The carriage of an overhead kitchen robot has a tub in which cables enter the arm. The lid closes it against grease and steam.

Positions count from the arm's axis, x along the rail and y toward the back:
- The tub's rim is 300 x 256 mm, centred, with M4 threads at x ±133, y ±114.
- At the front edge a wall 202 mm wide and 21 mm thick rises through the lid's plane. Between its two 26 mm ribs it is hollow, 150 mm wide and from y = -116 back.
- A plate 114 x 20 mm rises through the plane at y = 49.
- Cables come through at y = 81, at x = +84 on one carriage and -84 on the other. Their grommet needs a 36 mm hole.
- An M3 breather, whose head is 6 mm high, must be sheltered from above.
- The rail's underside passes 10 mm over the rim, covers y = -100 to 0, and may be 3 mm out of straight.
- 100 a year, one design for both carriages.

The height decides: 3 mm of sheet leaves 7 mm to the rail, more than twice its error. A flat 5052 blank cut by laser and painted needs no tool.

The outline follows the rim and is cut back round the front wall. A 147 mm wide tongue runs on between the wall's ribs, because the tub is open there too. The rear plate passes a slot of 124 x 21 mm. These gaps are small enough to be filled with sealant, as is the joint on the rim.

Only the cable hole is off the centreline. Everything else is symmetrical, so turning the lid over moves the hole from x = +84 to -84, and one blank serves both carriages.

The breather's thread is at x = 0, y = -50, under the middle of the rail, which works as its roof. It is tapped right through, so that the breather can be screwed in from below whichever way up the lid lies. On top, its 6 mm head would leave only 1 mm to the rail, which may be 3 mm out. Four 4.5 mm holes take the M4 screws.

The part in CadQuery (millimetres):

```python
"""Saddle lid. Closes the tub. It is bedded in sealant on the rim, and round the front wall and the back plate."""

import cadquery as cq

RAIL_SIDE = 100
RAIL_Y = 200
RAIL_BACK = RAIL_Y + RAIL_SIDE / 2
BLOCK_HEIGHT = 30
SEAT_THICK = 7
BED_THICK = 2
SEAT_FACE = RAIL_BACK + BED_THICK + SEAT_THICK
ARM_Y = 250
SADDLE_TOP = 300
SADDLE_HALF = 128
LID_THICK = 3
LID_SCREWS, LID_EYE, LID_VENT = [(x, y) for x in (-133, 133) for y in (-114, 114)], (84, 81), (0, RAIL_Y - ARM_Y)  # the beam roofs the vent
FRONT_WIDTH = 200
FRONT_THICK = 21
FRONT_RIB = 24
BACK_Y = SEAT_FACE + BLOCK_HEIGHT - ARM_Y
BACK_THICK = 20
BACK_STEM = 57
BACK_MID = BACK_Y + BACK_THICK / 2
GROMMET_D = 36
CLEAR = {2.5: 2.9, 3: 3.4, 4: 4.5, 5: 5.5, 6: 6.6, 8: 9, 10: 11}


def oblong(width, height, r, y=0):
    return (
        cq.Workplane("XY", origin=(0, y, 0))
        .rect(width, height)
        .extrude(LID_THICK)
        .edges("|Z")
        .fillet(r)
    )


front = -SADDLE_HALF
result = (
    oblong(SADDLE_TOP, 2 * SADDLE_HALF, 3)
    .cut(oblong(FRONT_WIDTH + 4, 2 * FRONT_THICK + 2, 2, front))
    .union(oblong(FRONT_WIDTH - 2 * FRONT_RIB - 5, 40, 8, front + 33))
    .cut(oblong(2 * BACK_STEM + 10, BACK_THICK + 1, 1, BACK_MID))
    .faces(">Z")
    .workplane(origin=(0, 0, 0))
    .pushPoints([LID_EYE])
    .hole(GROMMET_D)
    .pushPoints([LID_VENT])
    .hole(3)
    .pushPoints(LID_SCREWS)
    .hole(CLEAR[4])
)
```
